Design the pinion that drives a servo's output wheel. It is the most heavily loaded small gear in the train: 304 N at the teeth at stall, either way round.

It turns freely on a steel pin of 1.97 mm. Measured downward from the upper bush's face:
- 0.25 to 2.75 mm: a hardened steel wheel that must be joined to this pinion and brings it 0.83 N m
- 3.35 to 7.15 mm: the output wheel, 42 teeth, module 0.4, shift -0.35, at 11 mm centres, ratio 42:13
- 7.2 mm: the end of the next gear on the same pin

Speed is at most 178 rpm, with grease put in once at assembly. Yearly quantity 50,000.

304 N over 3.8 mm of face at module 0.4 is about 540 MPa at the tooth root. I choose 42CrMo4, turned and hobbed from bar, then hardened to 50 HRC.

The 13 teeth have a shift of +0.35, which avoids undercut and thickens their roots. Root diameter is 4.48 mm, so the 2 mm bore leaves 1.24 mm of steel. The bore is reamed before hardening, which saves honing it afterwards; 0.03 mm of play on the pin leaves room for grease, and a 0.2 mm countersink at each end stores more.

At the wheel's end the same teeth are turned down to 5.7 mm over 2.65 mm. They enter a toothed hole in the wheel, so torque passes from tooth to tooth, and the shoulder sets the wheel's height. The length of 7.05 mm fills the space between bush and next gear, less end play.

CAD program (build123d, mm):

```python
"""Third pinion. Its bore is reamed to size before hardening instead of honed after.
It is drawn upside down: z = 0 is the wheel's end, 0.1 mm below the upper bush's face, and Z runs down the pin.
The heights named _z count upward instead, from a level 8.5 mm below that face."""

from collections import namedtuple
from math import acos, cos, pi, radians, sin, tan
from build123d import *

Gear = namedtuple("Gear", "module teeth shift backlash pressure_angle", defaults=(0.02, 20))
shift = 0.35
third_pinion = Gear(0.4, 13, shift)


def tip_d(gear):
    return gear.module * (gear.teeth + 2 + 2 * gear.shift)


def root_d(gear):
    return gear.module * (gear.teeth - 2.5 + 2 * gear.shift)


end_play, rest = 0.2, 0.05  # along each axis in all, more than the two housing parts that hold the bushes stray together; the gap under each gear on this pin
gear_gap = 0.3  # left between two gears that overlap in plan, when each has floated as far as it can toward the other
bore_d = 2
grease_sink = 0.2
top_bush_z = 8.5
third_wheel_w = 2.5
output_wheel_w = 3.8
stub_proud = 0.15
large_stub_d = 5.7
third_top = top_bush_z - end_play + 2 * rest
third_wheel_z = third_top - stub_proud - third_wheel_w
output_wheel_z = third_pinion_z = third_wheel_z - 2 * rest - gear_gap - end_play - output_wheel_w
third_pinion_l = third_top - third_pinion_z


def polar(r, angle):
    return r * cos(angle), r * sin(angle)


def flank(gear, top_d, points):
    """Radius and half the tooth's angle along an involute flank, from its foot to the diameter top_d."""
    pitch_r, pressure = gear.module * gear.teeth / 2, radians(gear.pressure_angle)
    base_r = pitch_r * cos(pressure)
    thickness = gear.module * (pi / 2 + 2 * gear.shift * tan(pressure)) - gear.backlash
    involute = lambda angle: tan(angle) - angle
    foot = max(base_r, root_d(gear) / 2 + 0.35 * gear.module)
    radii = [foot + (top_d / 2 - foot) * (k / (points - 1)) ** 1.5 for k in range(points)]
    return [(r, thickness / 2 / pitch_r + involute(pressure) - involute(acos(min(base_r / r, 1)))) for r in radii]


def toothed(gear):
    """The outline of a spur gear with rounded roots and a tooth on +X."""
    side, root_r, pitch = flank(gear, tip_d(gear), 5), root_d(gear) / 2, 2 * pi / gear.teeth
    (foot_r, foot), (tip_r, tip) = side[0], side[-1]
    with BuildLine(mode=Mode.PRIVATE) as tooth:
        for hand in (-1, 1):
            Spline(*[polar(r, hand * half) for r, half in side])
        ThreePointArc(polar(tip_r, -tip), (tip_r, 0), polar(tip_r, tip))
        ThreePointArc(polar(foot_r, foot), polar(root_r, pitch / 2), polar(foot_r, pitch - foot))
    return Face(Wire([place * edge for place in PolarLocations(0, gear.teeth) for edge in tooth.edges()]))


def pinion(gear, length, stub_d, stub_l):
    """The teeth of a steel pinion; the stub at their lower end goes into the wheel"""
    with BuildPart(mode=Mode.PRIVATE) as part:
        extrude(toothed(gear), amount=length)
        with BuildSketch(Plane.XZ):
            Polygon((stub_d / 2 - stub_proud, 0), (tip_d(gear), 0), (tip_d(gear), stub_l), (stub_d / 2, stub_l), (stub_d / 2, stub_proud), align=None)
        revolve(axis=Axis.Z, mode=Mode.SUBTRACT)
    return part.part


gear = third_pinion
length = third_pinion_l
stub_d = large_stub_d
stub_l = third_wheel_w + stub_proud

with BuildPart() as part:
    add(pinion(gear, length, stub_d, stub_l))
    Hole(bore_d / 2)
    chamfer(part.edges().filter_by(GeomType.CIRCLE).filter_by(lambda e: abs(e.radius - bore_d / 2) < 0.01 and e.is_closed), grease_sink)

result = part.part
```
